We need the screen that parts an oven's column space from its fan. It keeps fingers off the impeller, lets air circulate, and carries the heater. Yearly need: 1,000.

All positions are from the fan axis, across and up. The chamber reaches ±125 across, from -200 to +160 up, and runs at 400 °C. The impeller has a tip radius of 90 and draws air in at its middle; its front edge turns 7 behind the screen.

M4 fixings:
- four posts on the rear wall: (±110, -95) and (±110, 115);
- a ring heater of 0.26 kg on four posts behind the screen: (±76, ±76);
- sensor and thermal cut-out behind it: (-60, 130) and (0, 130).

A wire hanger with a 45 g column is welded to the front at height 148. The screen comes out for service from the front.

The screen must pass air but no finger, at 400 °C. I take 0.8 mm stainless steel 304, punched on a CNC turret: one round tool makes all 201 air holes, and the sheet stays flat with no folds.

The holes are 8 mm round at 10 mm pitch. A 12 mm test finger does not pass, and a fingertip does not reach the impeller: for 8 mm round holes ISO 13857 asks for 5 mm from the screen's front face to a moving part, and here there are 8 mm. Square holes of 8 mm would pass more air, but they need 15 mm and so would fall 7 mm short. A round field of 177 holes in front of the impeller gives 177 x 50.3 = about 8,900 mm² for the suction side.

Air returns at the rim. The plate is 242 x 352 mm, so a 4 mm gap runs all round, and each corner has six more holes. Gap and corners together give about 6,020 mm².

The ten fixing holes are 4.5 mm for M4. The heater's four lie 107 mm from the axis, outside the round field, in solid sheet.

The part in build123d (millimetres):

```python
"""Baffle. The fan axis runs along y at x = -32, z = 270; z is up, and the screen's front face lies at y = 175, facing -y."""

from math import hypot
from build123d import *

X, Y, Z = Vector(1, 0, 0), Vector(0, 1, 0), Vector(0, 0, 1)
ADD = Mode.ADD
CUT = Mode.SUBTRACT


def at(point, way=Z):
    """A place whose z axis points along way: out of the work, for a screw."""
    way = Vector(way)
    return Location(Plane(origin=point, x_dir=Y if abs(way.X) > 0.5 else X, z_dir=way))


def spots(way, points):
    return [at(p, way) for p in points]


def square(side):
    return [(sx * side / 2, sy * side / 2) for sx in (-1, 1) for sy in (-1, 1)]


OVEN_X = -32
OVEN_Z0 = 70
OVEN_Z1 = 430
BAFFLE_Y = 175
LINER_T = 0.8
FAN_Z = 270
BAFFLE_POSTS = [(OVEN_X + x, z) for x in (-110, 110) for z in (175, 385)]
HEATER_POSTS = [(OVEN_X + x, FAN_Z + z) for x, z in square(152)]
MESH = dict(hole=8, pitch=10, r=76)
SIDES = (-1, 1)
baffle_screws = spots(-Y, [(x, BAFFLE_Y, z) for x, z in BAFFLE_POSTS])
heater_screws = spots(-Y, [(x, BAFFLE_Y, z) for x, z in HEATER_POSTS])
oven_sensor_screws = spots(-Y, [(OVEN_X + x, BAFFLE_Y, 400) for x in (-60, 0)])


def slab(x0, x1, y0, y1, z0, z1, mode=ADD):
    with Locations(((x0 + x1) / 2, (y0 + y1) / 2, (z0 + z1) / 2)):
        Box(abs(x1 - x0), abs(y1 - y0), abs(z1 - z0), mode=mode)


def rods(places, d, z0, z1, mode=ADD):
    """A cylinder along each place's z."""
    with Locations(*[p * Pos(0, 0, (z0 + z1) / 2) for p in places]):
        Cylinder(d / 2, abs(z1 - z0), mode=mode)


def holes(places, d, depth=8, start=-1):
    """Through holes under each place, from start to depth."""
    rods(places, d, -start, -depth, CUT)


def pads(plane, shapes, a, b, mode=ADD, more=0.0, pull=None):
    """Rounded rectangles (x, y, width, height, radius) on a plane, extruded from a to b; with a mould's pull, as far each way along it."""
    with BuildSketch(plane.offset(a)) as sketch:
        for w, h, r in dict.fromkeys(s[2:] for s in shapes):
            with Locations(*[s[:2] for s in shapes if s[2:] == (w, h, r)]):
                if w == h == 2 * r:
                    Circle(r + more)
                elif 2 * r == min(w, h):
                    SlotOverall(max(w, h) + 2 * more, 2 * (r + more), rotation=90 * (h > w))
                elif r:
                    RectangleRounded(w + 2 * more, h + 2 * more, r + more)
                else:
                    Rectangle(w + 2 * more, h + 2 * more)
    extrude(sketch.sketch, b - a, dir=pull or plane.z_dir, both=bool(pull), mode=mode)


FRONT = Plane.XZ  # its normal is -y


def baffle_mesh():
    """Round holes, which keep a fingertip off the impeller: the round guard before the fan, and a field in each corner for the air's way back."""
    hole, pitch = MESH["hole"], MESH["pitch"]
    guard = [(pitch * i, FAN_Z + pitch * k) for i in range(-7, 8) for k in range(-7, 8) if hypot(i, k) * pitch < MESH["r"] - 3]
    corners = [(s * (112 - pitch * i), z + up * pitch * k) for s in SIDES for z, up in ((OVEN_Z0 + 13, 1), (OVEN_Z1 - 13, -1)) for i in range(3) for k in range(3 - i)]
    return [(OVEN_X + x, z, hole, hole, hole / 2) for x, z in guard + corners]


with BuildPart() as baffle:
    slab(OVEN_X - 121, OVEN_X + 121, BAFFLE_Y, BAFFLE_Y + LINER_T, OVEN_Z0 + 4, OVEN_Z1 - 4)
    pads(FRONT, baffle_mesh(), -BAFFLE_Y - 2, -BAFFLE_Y + 1, CUT)
    holes(baffle_screws + heater_screws + oven_sensor_screws, 4.5)

result = baffle.part
```
